- Drives a ribbed belt from a motor in a powered leg.
- The belt has four PH ribs, 1.6 mm apart; the standard's least pulley is 13 mm, and the ratio needs that size.
- Measured from the face of the shaft's end bearing: belt centre 3.9 mm, motor's pilot 17.6 mm.
- Motor shaft: 4.99 mm, with a flat 2 mm from its axis between 6.3 and 14.8 mm.
- The motor goes in with its pulley on, through a 13.5 mm eye that begins at 8.3 mm.
- Worst load: 1.05 N m at peak, 250 N in each span, reversing, up to 16,700 rpm.
- Two per leg, 20 a year.

The diameter is settled at 13 mm: the belt allows no less and the eye hardly more. Grooves 1.3 mm deep leave 2.7 mm of wall over the bore. The belt bends sharply here and wears the ribs, so the pulley is steel, type 303, which turns cleanly and doesn't rust. Grooves and bore are cut in one chucking, for true running at speed.

An 11 mm hub reaches back into the eye and carries an M3 set screw that bears on the shaft's flat. The screw alone could work loose under reversing torque. The bore is therefore 5.02 mm, which leaves room for retaining compound along all 13 mm. At 1.05 N m the bond carries 420 N on about 180 mm², or 2.3 MPa.

CAD program (CadQuery, mm):

```python
"""Small pulley. z runs along the shaft toward the motor; the end bearing's face lies at z = -6.3."""

import math
import cadquery as cq

SMALL_PULLEY_D = 13
RIB_PITCH, RIB_DEPTH, RIB_ROOT, RIB_ANGLE = 1.6, 1.3, 0.4, 40  # ISO 9982 profile PH
BELT_Z = -2.4
BELT_RIBS = 4
RIBS = [BELT_Z + (k - (BELT_RIBS - 1) / 2) * RIB_PITCH for k in range(BELT_RIBS)]
PULLEY_Z = (-6, 1.2)
PULLEY_HUB_D, PULLEY_HUB_TOP, PULLEY_SCREW_Z = 11, 7, 4
MOTOR_SHAFT_D = 5


def turned(profile):
    """A solid of revolution about z from its half section, as (diameter, z)."""
    return (
        cq.Workplane("XZ")
        .polyline([(d / 2, z) for d, z in profile])
        .close()
        .revolve(360, (0, 0, 0), (0, 1, 0))
    )


def rib_grooves(diameter):
    """Half section of a pulley's grooves, z rising."""
    mouth, root = RIB_ROOT / 2 + RIB_DEPTH * math.tan(math.radians(RIB_ANGLE / 2)), diameter - 2 * RIB_DEPTH
    return [point for z in RIBS for point in ((diameter, z - mouth), (root, z - RIB_ROOT / 2), (root, z + RIB_ROOT / 2), (diameter, z + mouth))]


SMALL_PULLEY_SECTION = [
    (0, PULLEY_Z[0]), (SMALL_PULLEY_D, PULLEY_Z[0]), *rib_grooves(SMALL_PULLEY_D), (SMALL_PULLEY_D, PULLEY_Z[1]),
    (PULLEY_HUB_D, PULLEY_Z[1]), (PULLEY_HUB_D, PULLEY_HUB_TOP), (0, PULLEY_HUB_TOP)]
SMALL_PULLEY_BORE = MOTOR_SHAFT_D + 0.02  # room for retaining compound

screw_hole = cq.Workplane("YZ").center(0, PULLEY_SCREW_Z).circle(3 / 2).extrude(PULLEY_HUB_D)

pulley = (
    turned(SMALL_PULLEY_SECTION)
    .faces(">Z")
    .workplane(origin=(0, 0, PULLEY_HUB_TOP))
    .hole(SMALL_PULLEY_BORE)
    .cut(screw_hole)
)

result = pulley
```
